Design the crossbar that closes each end of a router bed; we need 200 a year. Datum: the bar's centre; x along it, z up.

- Side rails: their seats face each other 1,411 mm apart, in slots 36.5 mm high. An M8 screw on the bar's axis enters each end by 14 mm.
- Bed planks rest on top at z = +18. Their M5 screws enter 11 mm at x = 0, ±84, ±200, ±284, ±400, ±484, ±600 and ±684.
- An aluminium end plate, 12 mm thick and standing on edge, at least 130 mm high, lies against the outer flank. Its M6 screws enter 8 mm at z = 0, x = ±75, ±225, ±375, ±525 and ±675.

The bed carries up to 1,500 N. The eight inner crossbars will be cut from the same stock, and some of them stand on M6 bolts from below.

Fourteen metres of bar go into every machine and all of it takes the same end and plank screws, so one extruded section in 6063-T6 pays. It is 50 × 36 mm and hollow, sawn to 1,411 mm.

The section puts metal where threads go. A central bore of 6.8 mm is ready for M8 at both ends. A 9 mm web above it takes fifteen M5 threads, 12.5 mm deep. The side walls thicken from 2.2 to 6 mm at mid-height, which gives the ten M6 threads one diameter of grip. A slot underneath takes M6 bolt heads on the inner bars.

The bar needn't carry the bed's end alone. The plate on edge has 12 × 130³ / 12 = 2.2×10⁶ mm⁴, more than ten times a solid 50 × 36 bar, and the ten screws make the two bend together.

CAD program (FreeCAD, mm):

```python
"""End crossbar. Here z runs along the bar, y points up, and x toward the end plate; the origin is the bar's centre."""

import FreeCAD as App
import Part
from FreeCAD import Vector

BED_W = 1400
CROSSBAR = (50, 36)
CROSSBAR_FLANGE = 4
END_SCREW_PITCH = 150
SLOT_PITCH = 100
SLOTS = 14
PLANK_SCREW = 84
BOSS_U = 5.5
SIDES = (1, -1)
CROSSBAR_L = BED_W + 2 * BOSS_U
SLOT_X = [(k - (SLOTS - 1) / 2) * SLOT_PITCH for k in range(SLOTS)]
PLANK_X = [x + SLOT_PITCH / 2 for x in SLOT_X[::2]]
PLANK_SCREW_X = sorted(PLANK_X + [s * (x + PLANK_SCREW) for s in SIDES for x in PLANK_X if x >= 0])
END_SCREW_X = [(k - 4.5) * END_SCREW_PITCH for k in range(10)]
PITCH = {3: 0.5, 4: 0.7, 5: 0.8, 6: 1, 8: 1.25, 10: 1.5, 12: 1.75}
EX, EY, EZ = Vector(1, 0, 0), Vector(0, 1, 0), Vector(0, 0, 1)


def core(m):
    return round(m - PITCH[m] + 0.01, 1)


def drill(shape, places, up, d, depth):
    """Holes that start at places and go down against up."""
    return shape.cut([Part.makeCylinder(d / 2, depth, p, up * -1) for p in places])


def outline(points, z):
    """A closed outline; a third number rounds that corner, which must be square."""
    corners = []
    for i, p in enumerate(points):
        corner = Vector(p[0], p[1], z)
        if len(p) == 2:
            corners.append((corner,))
            continue
        r = p[2]
        before, after = points[i - 1], points[(i + 1) % len(points)]
        a = corner + (Vector(before[0], before[1], z) - corner).normalize() * r
        b = corner + (Vector(after[0], after[1], z) - corner).normalize() * r
        centre = a + b - corner
        middle = centre + (corner - centre).normalize() * r
        corners.append((a, middle, b))
    edges = []
    for i, c in enumerate(corners):
        edges.append(Part.LineSegment(corners[i - 1][-1], c[0]).toShape())
        if len(c) == 3:
            edges.append(Part.Arc(*c).toShape())
    return Part.Face(Part.Wire(edges))


def full_length(points):
    return outline(points, -CROSSBAR_L / 2).extrude(EZ * CROSSBAR_L)


def crossbar_profile():
    w, h, t = CROSSBAR[0] / 2, CROSSBAR[1] / 2, CROSSBAR_FLANGE
    void = [(4.5, h - t, 1), (4.5, 5.5), (6.5, 2.5), (6.5, -2.5), (1.5, -6.5), (1.5, 9.8 - h), (7.4, 9.8 - h, 1), (7.4, t - h, 1), (w - 2.2, t - h, 1),
            (w - 2.2, -7), (w - 6, -4.5), (w - 6, 4.5), (w - 2.2, 7), (w - 2.2, h - t, 1)]
    # A slot, open downward, for the head of an M6 hexagon bolt.
    bolt_slot = [(-3.3, -h), (-3.3, 3 - h), (-5.2, 3 - h), (-5.2, 7.6 - h),
                 (5.2, 7.6 - h), (5.2, 3 - h), (3.3, 3 - h), (3.3, -h)]
    body = full_length([(-w, -h, 2)] + bolt_slot + [(w, -h, 2), (w, h, 2), (-w, h, 2)])
    right = full_length(void)
    left = right.mirror(Vector(0, 0, 0), EX)
    bore = Part.makeCylinder(core(8) / 2, CROSSBAR_L, Vector(0, 0, -CROSSBAR_L / 2))
    return body.cut([right, left, bore])


def make_crossbar():
    tops = [Vector(0, CROSSBAR[1] / 2, x) for x in PLANK_SCREW_X]
    bar = crossbar_profile()
    for s in SIDES:
        bar = drill(bar, [Vector(0, 0, s * CROSSBAR_L / 2)], EZ * s, 8, 16.5)
    bar = drill(bar, tops, EY, 5, 12.5)
    return drill(bar, tops, EY, core(5), CROSSBAR[1] / 2)


bar = make_crossbar()
bar = drill(bar, [Vector(CROSSBAR[0] / 2, 0, x) for x in END_SCREW_X], EX, 6, 6)

result = bar
Part.show(result)
```
